A quadcopter without legs lands on this cup, and it comes off to change the battery. Datum: the joint with the tube above, heights upwards.

The tube is 78 mm outside and 74.8 mm in the bore. Four lugs stand 2.5 mm into that bore, 90° apart, each 12° long and 2.5 mm high from +2, their upper sides sloping up at 45° to the wall. Seen from above, one of them runs from 33° to 45° clockwise from the back. At the back, at +6.5, the tube has a 6.2 mm hole for the head of an M3 lock screw.

The battery's end, 50 x 25 mm, hangs at -90.1 and rests on a round foam pad, 50 mm across and 7.5 mm thick when squeezed. Battery, straps and leads need a clear bore of 65 mm, except at the back: within 30° of the lock screw nothing hangs more than 25 mm from the axis.

The cup drops into an 82 mm throat and stands on a flat floor of 28 mm radius. Landing: up to 2 kg at 0.5 m/s. Lifted by one edge while docked, the aircraft puts 5.6 N m through the joint. Water must drain. Ten a year.

Changing a battery should leave no more than one loose screw, so the cup turns 20° onto the lugs and one flush screw locks it. The spigot is 12 mm tall and 74.2 mm across, 0.3 mm free all round. It is 4.2 mm thick because the grooves take 2.5 mm of that. The bore is then 65.8 mm, just enough for what hangs inside. Only the boss for the lock screw's insert stands further in, to 31.3 mm from the axis; the back has room for it, also while the cup turns. The lugs overlap the spigot by 2.2 mm; with loose prints that is the joint's weak point under 5.6 N m, so I'd test it first.

Below the joint the PETG wall is 1.6 mm. The floor is 2.4 mm thick and ends at -100, which follows from the battery and its pad. The foot is a flat of 27 mm radius that stands on the throat's floor, and a rounded nose leads up from it to the full 39 mm.

It prints upright on that foot. The spigot's thick wall grows out of the thin one on a steep taper, so it needs no support. A 3 mm drain sits beside the pad.

CAD program (build123d, mm):

```python
"""End cup. Its origin is the middle of its shoulder; the spigot turns onto the tube's bayonet."""

from math import cos, radians, sin
from build123d import *

ARMS = 4
PLAY = 0.5  # a printed hole or pocket is so much wider than what goes into it
HEAD_HOLE_D = 6.2
INSERT_D, INSERT_L, INSERT_HOLE, BOSS_D = 4, 4, 6, 8
BODY_R = 39
WALL = 1.6
BORE_R = BODY_R - WALL
TUBE_Z = -128
VENT_D = 3
CUP_NOSE_Z, CUP_Z, CUP_END_R, CUP_NOSE_R, CUP_FLOOR = -202, -228, 27, 40, 2.4
CUP_SEAMS, SEAM_R, SEAM_DEPTH = 8, 0.5, 0.3
SPIGOT_H, SPIGOT_T, SLIP = 12, 4.2, 0.3  # slip: radial play between two printed pieces
SPIGOT_R = BORE_R - SLIP
BAYONET_Z, BAYONET_H, BAYONET_DEPTH, BAYONET_ARC, BAYONET_TURN = TUBE_Z + 2, 2.5, 2.5, 12, 20
LOCK_Z, LOCK_SEAT = TUBE_Z + 6.5, BODY_R - 3.2  # at the back; the screw's head lies flush in the tube's wall and keys it
LANDING_PAD_D = 50
LANDING_PAD_T = 10
UP = (Align.CENTER, Align.CENTER, Align.MIN)
DOWN = (Align.CENTER, Align.CENTER, Align.MAX)


def polar(radius, angle):
    return radius * cos(radians(angle)), radius * sin(radians(angle))


def radial(angle, radius, height):
    """A plane that faces away from the body's axis."""
    return Plane((*polar(radius, angle), height), x_dir=(*polar(1, angle + 90), 0), z_dir=(*polar(1, angle), 0))


def bayonet(play, arc, start, rise=0):
    """The four bayonet lugs, or with play their grooves; heights from the tube's mouth."""
    inner, low = BORE_R - BAYONET_DEPTH - play, BAYONET_Z - TUBE_Z - play
    high, reach = BAYONET_Z - TUBE_Z + BAYONET_H + rise, BAYONET_DEPTH + play + 0.5
    with BuildPart() as lug:
        with BuildSketch(Plane.XZ.rotated((0, 0, start))):
            Polygon((inner, low), (inner + reach, low), (inner + reach, high + reach), (inner, high), align=None)
        revolve(axis=Axis.Z, revolution_arc=arc)
    return [lug.part.rotate(Axis.Z, 45 + 90 * k) for k in range(ARMS)]


bottom, nose, inner = CUP_Z - TUBE_Z, CUP_NOSE_Z - TUBE_Z, SPIGOT_R - SPIGOT_T
grooves = bayonet(SLIP, BAYONET_ARC + BAYONET_TURN + 1, -0.5)
entries = bayonet(SLIP, BAYONET_ARC + 2, BAYONET_TURN - 1, SPIGOT_H)
lock = radial(90, LOCK_SEAT, LOCK_Z - TUBE_Z)
with BuildPart() as cup:
    with BuildSketch(Plane.XZ):
        with BuildLine():
            Polyline((CUP_END_R - WALL / 2, bottom + CUP_FLOOR), (0, bottom + CUP_FLOOR), (0, bottom), (CUP_END_R, bottom))
            RadiusArc((CUP_END_R, bottom), (BODY_R, nose), -CUP_NOSE_R)
            Polyline((BODY_R, nose), (BODY_R, 0), (SPIGOT_R, 0), (SPIGOT_R, SPIGOT_H - 1), (SPIGOT_R - 1, SPIGOT_H), (inner, SPIGOT_H),
                     (inner, -WALL), (BORE_R, -WALL - 1.5 * (BORE_R - inner)), (BORE_R, nose))
            RadiusArc((BORE_R, nose), (CUP_END_R - WALL / 2, bottom + CUP_FLOOR), CUP_NOSE_R - WALL)
        make_face()
    revolve(axis=Axis.Z)
    # Fine seams run down the wall
    with PolarLocations(BODY_R + SEAM_R - SEAM_DEPTH, CUP_SEAMS, start_angle=180 / CUP_SEAMS):
        Cylinder(SEAM_R, -bottom, align=DOWN, mode=Mode.SUBTRACT)
    # A drain beside the landing pad
    with Locations((0, (LANDING_PAD_D + VENT_D) / 2, bottom)):
        Cylinder(VENT_D / 2, LANDING_PAD_T, align=UP, mode=Mode.SUBTRACT)
    add(grooves, mode=Mode.SUBTRACT)
    add(entries, mode=Mode.SUBTRACT)
    with Locations(lock.offset(-INSERT_L - PLAY)):
        Cone(BOSS_D / 2 - 0.5, BOSS_D / 2 + 1, 3, align=UP)
    with Locations(lock):
        Cylinder(HEAD_HOLE_D / 2, SPIGOT_T, align=UP, mode=Mode.SUBTRACT)
        Cylinder(INSERT_D / 2, 2 * INSERT_HOLE, mode=Mode.SUBTRACT)

result = cup.part
```
